Three swinging arms carry the wheels of a warehouse robot that lifts 600 kg. Each arm hangs on one of these pins, which stands out from a 10 mm steel frame plate. All distances are from the plate's outer face.

Requirements:
- The plate has a 25 mm bore and, round it, four 6.6 mm clearance holes on a 48 mm circle.
- The arm's two plain bushes have a 25 mm bore, run dry and fill the space from 9.5 to 46.5 mm. Their mouths are rounded to 2.5 mm.
- A disc under an M8 countersunk screw closes the free end, and the arm needs a little end play.
- The arm swings 3 degrees each way.
- Worst load: 4.5 kN across the pin, acting 100 mm out.
- 900 a year.

The load acts far outside the pin, so bending at the journal's root decides. The lever there is 90.5 mm: 4.5 kN gives 407 N m, or 267 MPa in the 24.95 mm journal before the notch is counted. I choose 42CrMo4, turned, with a 2 mm fillet at the root. Journal and fillet are induction hardened and ground together, and the bush's 2.5 mm mouth clears the fillet.

A 64 mm flange, 9.5 thick, passes the moment into the plate. Prying about its rim, 450 N m pulls 4.2 kN on the hardest-loaded M6, inside its clamping force. The four threads are in the flange, so the screws come from inside the frame and leave the arm's side free. A 9 mm spigot in the plate's bore centres the pin and takes the shear.

The journal ends at 46.8 mm, which leaves the arm 0.3 mm of end play under the disc. The end has an M8 thread 16 deep.

The model, in CadQuery:

```python
"""Pivot pin."""

import cadquery as cq

PLATE_T = 10
PIN_D = 25
PIN_FLANGE = (64, 9.5)
PIN_CIRCLE = 48
BUSH = (28, 16.5, 35, 1.5)
BOSS_L = 34
END_PLAY = 0.3
PIN_ROOT = 2
END_THREAD = 16
FIT = 0.05
PITCH = {8: 1.25}
BOSS_Z = PIN_FLANGE[1] + BUSH[3]
PIN_L = BOSS_Z + BOSS_L + BUSH[3] + END_PLAY
EDGE = 0.5
TAP_DRILL = 6.8

flange = (
    cq.Workplane("XY")
    .circle(PIN_FLANGE[0] / 2)
    .extrude(PIN_FLANGE[1])
    .edges("%CIRCLE")
    .chamfer(EDGE)
)

pin = (
    cq.Workplane("XY", origin=(0, 0, -PLATE_T + 1))
    .circle((PIN_D - FIT) / 2)
    .extrude(PIN_L + PLATE_T - 1)
    .edges("%CIRCLE")
    .chamfer(EDGE)
    .union(flange)
)

# The root of the pin, on top of the flange
root = cq.selectors.BoxSelector(
    (-PIN_D, -PIN_D, PIN_FLANGE[1] - 0.1),
    (PIN_D, PIN_D, PIN_FLANGE[1] + 0.1),
    boundingbox=True,
)
pin = pin.edges(root).fillet(PIN_ROOT)

screw_holes = (
    cq.Workplane("XY")
    .polarArray(PIN_CIRCLE / 2, 45, 360, 4)
    .circle(6 / 2)
    .extrude(PIN_FLANGE[1])
)

# Blind M8 thread in the end; its hole ends in the drill's cone
thread_z = PIN_L - END_THREAD
drill_z = thread_z - 2.5 * PITCH[8]
end_thread = (
    cq.Workplane("XZ")
    .polyline([
        (0, PIN_L),
        (8 / 2, PIN_L),
        (8 / 2, thread_z),
        (TAP_DRILL / 2, thread_z),
        (TAP_DRILL / 2, drill_z),
        (0, drill_z - 0.182 * TAP_DRILL),
    ])
    .close()
    .revolve(360, (0, 0, 0), (0, 1, 0))
)

result = pin.cut(screw_holes).cut(end_thread)
```
